- Outer half of the left side of a drone's inverted-V tail. It is bonded to an inner half along the tail's middle surface.
- Datum: boom axis, and the tail's leading edge; aft is positive.
- From the boom, 409 mm from the aircraft's centre, the panel rises inward at 45 degrees to a knee 102 mm from the centre, then runs level to the centre joint. Chord 160 mm, about 16 mm thick.
- Round the boom axis it must house a metal shank of 25.2 mm, from 11 ahead to 32 aft.
- A control surface 380 mm long and 42 mm deep hinges on this skin, starting 32 mm up the panel.
- Two M3 screws with 5.6 mm heads go in from above, 6 mm from the centre joint, at 44 and 123 aft.
- In the sloping panel, webs inside leave at most 36 mm of free skin between spar and hinge.
- Air load about 15 N; full sun.
- 200 a year.

Panel, knee, level top and root body make one open shell with no undercut, so a single sheet can be formed over a simple tool. At 200 a year that is far cheaper than an injection mould of this length. ASA stands sunlight well.

The wall is 0.8 mm. With webs at most 36 mm apart in the sloping panel it needs no lining for 15 N, and weight this far aft would have to be balanced in the nose. The price is that plastic grows more with heat than the wood inside, so slight waves in hot sun remain.

The root body is 27 mm outside, which leaves 0.1 mm of glue round the shank. After forming, the control surface's opening is trimmed with 1 mm spare at each end and 0.4 mm at the hinge. Two holes of 7.5 mm let the screw heads through to a firmer seat inside, so they never press on the skin.

The part in build123d (millimetres):

```python
"""Left outer tail skin.

The origin lies on the boom's axis, 1,249 ahead of the tail's leading edge. y points aft, the sloping panel runs up along -x, and z points outward, square to that panel.
"""

import functools
import math
from build123d import *

GLUE = 0.08
PARTING = 0.05
FLAP_CHORD, FLAP_END_GAP, HINGE_GAP = 42, 1, 0.4
SERVO_BAY = (66, 48)
SERVO_Z = 6.1
SERVO_SHAFT_Y = 8
LINK_X = 19
BOOM_X = 409
BOOM_Z = 231
TAIL_SLOPE, TAIL_KNEE, TAIL_Y, TAIL_WALL = 45, 102, 1249, 0.8
TAIL_PANEL = (BOOM_X - TAIL_KNEE) / math.cos(math.radians(TAIL_SLOPE))
TAIL_Z = BOOM_Z + TAIL_PANEL * math.sin(math.radians(TAIL_SLOPE))
TAIL = [(-2.2, 0, 2.2), (6, 4.9, 25), (28, 8.3, 110), (96, 6.6, 100), (160, 0.65, 0)]  # half section: behind the nose, height, corner radius
TAIL_POD_D, TAIL_POD_FROM, TAIL_POD_TAPER, TAIL_END, TAIL_END_R = 27, 1238, 1385, 1427, 10
RUDDER_FROM, RUDDER_LENGTH, RUDDER_SERVO = 32, 380, (122, 94)
TAIL_SCREWS = (1293, 1372)
TAIL_SCREW_X = 6
TAIL_SCREW_HOLE = 7.5


def block(x0, x1, y0, y1, z0, z1):
    return Solid.make_box(abs(x1 - x0), abs(y1 - y0), abs(z1 - z0), Plane((min(x0, x1), min(y0, y1), min(z0, z1))))


def rod(d, start, way, length):
    return Solid.make_cylinder(d / 2, length, Plane(Vector(start), z_dir=way))


def prism(face, z0, z1):
    return Solid.extrude(face.moved(Location((0, 0, z0))), (0, 0, z1 - z0))


def grown(face, by):
    return Face(face.outer_wire().offset_2d(by))


TAIL_FRAME = Location((BOOM_X, 0, BOOM_Z), (0, TAIL_SLOPE, 0))
TAIL_TOP = TAIL_FRAME.inverse() * Location((0, 0, TAIL_Z))
TAIL_TRAILING = TAIL_Y + TAIL[-1][0]


@functools.cache
def tail_section(inset=0.0):
    """The tail's section, with y of the aircraft along x."""
    corners = [(TAIL_Y + y, z, r) for y, z, r in TAIL]
    with BuildSketch() as section:
        Polygon(*[(y, -z) for y, z, _ in corners], *[(y, z) for y, z, _ in corners[:0:-1]], align=None)
        for y, _, r in corners[:-1]:
            fillet([v for v in section.vertices() if abs(v.X - y) < 1e-6], r)
    face = section.sketch.face()
    return grown(face, -inset) if inset else face


def tail_pod(inset=0.0):
    r, end = TAIL_POD_D / 2 - inset, TAIL_END_R - inset
    with BuildSketch() as outline:
        Polygon((0, TAIL_POD_FROM - 5 - inset), (r, TAIL_POD_FROM - 5 - inset), (r, TAIL_POD_TAPER), (end, TAIL_END - inset), (0, TAIL_END - inset), align=None)
        fillet([v for v in outline.vertices() if v.Y == TAIL_POD_TAPER], 150)
        fillet([v for v in outline.vertices() if abs(v.X - end) < 1e-6], end - 1)
    return Solid.revolve(outline.sketch.face(), 360, Axis.Y).rotate(Axis.Y, 60)


@functools.cache
def tail_body(inset=0.0):
    """The left tail half as one solid, or the room in it, running on past the centre line."""
    face, mitre = Plane.YZ * tail_section(inset), Plane((-TAIL_PANEL, 0, 0), z_dir=Vector(1, 0, 0).rotate(Axis.Y, -TAIL_SLOPE / 2))
    panel = Solid.extrude(face, (-TAIL_PANEL - 20, 0, 0)).split(mitre, Keep.TOP)
    top = Solid.extrude(face.moved(Location((-30 - inset, 0, 0))), (TAIL_KNEE + 60, 0, 0)).moved(TAIL_TOP).split(mitre, Keep.BOTTOM)
    return panel.fuse(top, tail_pod(inset))


def tail_side(side):
    """All of the left half that lies outside (1) or inside the tail's middle surface."""
    near, far = [[(30, 0, z), (-TAIL_PANEL - math.tan(math.radians(TAIL_SLOPE / 2)) * z, 0, z), (TAIL_TOP * Location((PARTING, 0, z))).position]
                 for z in (PARTING if side > 0 else -PARTING - GLUE, side * 60)]
    return Solid.extrude(Face(Wire.make_polygon([*near, *far[::-1]])).moved(Location((0, TAIL_POD_FROM, 0))), (0, 400, 0))


def rounded(width, depth, corner):
    with BuildSketch() as plan:
        RectangleRounded(width, depth, corner)
    return plan.sketch.face()


class Flap:
    """An aileron or a ruddervator on the left side. Its frame lies on the trailing edge at one end, with x along the hinge and z toward the hinge's skin."""

    def __init__(self, frame, length, top, bottom, bay):
        self.frame, self.length, self.top, self.bottom, self.bay = frame, length, top, bottom, bay  # top, bottom: height at the edge, slope
        self.lean = math.degrees(math.atan(top[1]))
        self.hinge = frame * Location((length / 2, -FLAP_CHORD, top[0] + top[1] * FLAP_CHORD))  # the middle of the hinge line
        self.depth = top[0] + bottom[0] + (top[1] + bottom[1]) * FLAP_CHORD
        self.shaft = (self.hinge.inverse() * bay * Location((LINK_X, SERVO_SHAFT_Y, SERVO_Z))).position  # of the servo, seen from there
        self.reach = math.hypot(self.shaft.Y, self.shaft.Z)

    def notch(self):
        """What is cut out of the fixed skins for it."""
        return block(-FLAP_END_GAP, self.length + FLAP_END_GAP, -FLAP_CHORD - HINGE_GAP, 5, -14, 14).moved(self.frame)


_rear = (TAIL[-1][1], (TAIL[3][1] - TAIL[4][1]) / (TAIL[4][0] - TAIL[3][0]))
_middle = (TAIL[2][1] - TAIL[3][1]) / (TAIL[3][0] - TAIL[2][0])
RUDDER = Flap(Location((-RUDDER_FROM - RUDDER_LENGTH, TAIL_TRAILING, 0)), RUDDER_LENGTH, _rear, _rear,
              Location((-RUDDER_FROM - RUDDER_SERVO[0], TAIL_TRAILING - RUDDER_SERVO[1], -TAIL[3][1] - _middle * (TAIL[3][0] - TAIL[4][0] + RUDDER_SERVO[1])),
                       (math.degrees(math.atan(_middle)), 0, 0)))


def tail_servo_opening():
    return rounded(*SERVO_BAY, 4).moved(Location((RUDDER.bay.position.X, RUDDER.bay.position.Y)))


@functools.cache
def tail_skin(side, screwed):
    with BuildPart() as skin:
        add(tail_body() & tail_side(side))
        add(tail_body(TAIL_WALL), mode=Mode.SUBTRACT)
        add(RUDDER.notch(), mode=Mode.SUBTRACT)
        if side < 0:
            add(prism(tail_servo_opening(), -20, 0), mode=Mode.SUBTRACT)
            with BuildSketch(Plane(TAIL_TOP * Plane.YZ.location).offset(-1)):  # along the top, the sheet rolls over the edge of its mould
                Polygon((TAIL_Y + 0.1, 0), (TAIL_Y + 1.3, -1.1), (TAIL_Y + 3, 0), align=None)
            extrude(amount=TAIL_KNEE + 1, mode=Mode.SUBTRACT)
        if screwed:
            add([rod(TAIL_SCREW_HOLE, (TAIL_SCREW_X, y, -15), (0, 0, 1), 30).moved(TAIL_TOP) for y in TAIL_SCREWS], mode=Mode.SUBTRACT)
    return skin.part


result = tail_skin(1, True)
```
